We need the turning ring of a small hub motor. It holds the magnets inside and the wheel's roller carriers outside. Datum: the wheel's axis and mid-plane.

The magnet ring is 72.94 mm outside and 36 mm long, centred, and is bonded in. It has 20 poles, about 0.7 T in the gap at 34 mm radius, and no steel of its own behind the magnets. A motor cover closes each end. Its spigot is 72.94 mm across, 4 mm long and has an O-ring; the covers' faces stand 45 mm apart and are drawn together by screws outside the ring. The roller carriers slip over the outside, and the rollers themselves turn just beyond an 82 mm circle. Peak torque is 6 Nm. Wet, salted pavements. Four wheels a robot: 2,000 a year.

With no steel behind the magnets, this ring has to carry their flux, so it must be magnetic: mild steel S235, not aluminium.

Flux sets the wall. The poles are 2π × 34 / 20 = 10.7 mm apart, and half of each pole's flux turns each way. A 3 mm wall then sees 0.7 × 10.7 / 2 / 3 = 1.25 T, below saturation. That makes the outside 79 mm and leaves 1.5 mm of radius for the carriers inside the rollers' circle.

The ring is turned, because the bore has to be round and smooth for three jobs: the bond, the spigots and the O-rings. One plain bore of 73 mm serves them all, with no shoulder. The length is 45 mm, so both covers seat on its ends. Chamfers of 0.5 mm lead the O-rings in. Black paint protects the steel from salt. The bore is masked: a coat of 0.05 mm would narrow it from 73 to 72.9 mm, and neither the magnets nor the spigots, at 72.94 mm, would go in. Left bare, it would rust where salt water creeps in between cover and ring as far as the O-rings. So the whole ring is zinc-plated and passivated before it is painted: 0.008 mm of zinc leaves a bore of 72.98 mm, and both still go in.

The part in CadQuery (millimetres):

```python
"""Omni drum."""

import cadquery as cq

OMNI = dict(bore=36.5, outside=39.5, half=22.5)

drum = (
    cq.Workplane("XY", origin=(0, 0, -OMNI["half"]))
    .circle(OMNI["outside"])
    .circle(OMNI["bore"])
    .extrude(2 * OMNI["half"])
    .faces("|Z")
    .edges()
    .chamfer(0.5)
)

result = drum
```
